- Lower of two plates that clamp a quadcopter's four arms; the battery hangs below, against a 4 mm rubber pad stuck to its underside. The pad keeps the pack off the arm screws' heads, which stand 1.65 mm below the plate.
- Datum: centre of the craft, x to the tail, y to the side.
- Arms lie on top at 55° to x. Their M3 screws come from below at (±31.1, ±11.5) and (±39.1, ±22.9).
- At full thrust an arm's root pushes down with up to 115 N near its inner screw.
- The battery is 114 x 64 mm, centred at x = -14. Its strap passes within x = -14 to 6, from y = 33 outwards; stay inside that.
- A 2 mm key must reach, from below, screws with 5.7 mm heads at (±15.25, ±15.25) and (22.5, ±20). They sit above this plate.
- Flown outdoors, so every gram counts.
- 300 a year.

The plate has to be stiff, flat and light, so I rout it from 2 mm 7075 sheet and anodise it. It runs from x = -71, flush with the front of the pack, to 46.5, just past its rear, so the pack is backed over its whole length. Beside the strap it is 59 mm wide, 3.5 mm inside the limit on each side.

The arm screws' heads bear right where the arm roots push, so the 115 N goes into the screws and hardly bends the sheet. Their centres keep at least 6.5 mm from the outer edge. One 38 x 40 mm window opens the four middle screws to a key. The other two get 4 mm holes, enough for the key alone, which leaves more metal between the arms. Two smaller windows on the centre line save weight.

CAD program (CadQuery, mm):

```python
"""Bottom plate. Clamps the arms from below and is the battery's tray. A key reaches the four screws at (±15.25, ±15.25) through the large window, and the two at (22.5, ±20) through holes of their own."""

from math import cos, radians, sin, tan
import cadquery as cq

MOTOR_X, MOTOR_Y = 101.5, 112
ARM_ANGLE = 55  # from the long axis
ROOT_X = MOTOR_X - MOTOR_Y / tan(radians(ARM_ANGLE))
ROTORS = {  # side in x, side in y, hand (1: anticlockwise from above), angle of a blade
    "front right": (-1, 1, 1, 106),
    "front left": (-1, -1, -1, 54),
    "rear left": (1, -1, 1, 125),
    "rear right": (1, 1, -1, 130),
}
M3_CLEAR = 3.2
PLATE_T = 2
ARM_SCREWS = (14, 28)
TRAY_W, TRAY_REAR, POST_KEY_HOLE = 59, 46.5, 4
MID_POST = (22.5, 20)
BATTERY_X = -14
BATTERY_L = 114
SIDES = (-1, 1)


def both_sides(half):
    """An outline that is symmetric about x, from its corners at y >= 0."""
    return [*half, *[(c[0], -c[1], *c[2:]) for c in reversed(half) if c[1]]]


def pairs(*spots):
    return [(x, side * y) for x, y in spots for side in SIDES]


def on_arm(along, across=0, sx=1, sy=1):
    """The place in plan of a point of an arm, measured from its root."""
    a = radians(ARM_ANGLE)
    return sx * (ROOT_X + along * cos(a) - across * sin(a)), sy * (along * sin(a) + across * cos(a))


def window(x, length, width, radius):
    """A cutter for a rounded window centred at (x, 0)."""
    return (
        cq.Workplane("XY")
        .center(x, 0)
        .rect(length, width)
        .extrude(PLATE_T)
        .edges("|Z")
        .fillet(radius)
    )


ARM_HOLES = [on_arm(s, 0, sx, sy) for sx, sy, *_ in ROTORS.values() for s in ARM_SCREWS]

corners = both_sides([
    (BATTERY_X - BATTERY_L / 2, 33, 2), (-54, 33, 4), (-52, TRAY_W / 2, 2), (TRAY_REAR, TRAY_W / 2, 6)])

plate = cq.Workplane("XY").polyline([c[:2] for c in corners]).close().extrude(PLATE_T)
for x, y, radius in corners:
    plate = plate.edges(cq.selectors.NearestToPointSelector((x, y, PLATE_T / 2))).fillet(radius)

plate = (
    plate
    .cut(window(0, 38, 40, 5))
    .cut(window(-50, 30, 14, 5))
    .cut(window(35.5, 11, 13, 4))
    .faces(">Z")
    .workplane(origin=(0, 0, PLATE_T))
    .pushPoints(ARM_HOLES)
    .hole(M3_CLEAR)
    .faces(">Z")
    .workplane(origin=(0, 0, PLATE_T))
    .pushPoints(pairs(MID_POST))
    .hole(POST_KEY_HOLE)
)

result = plate
```
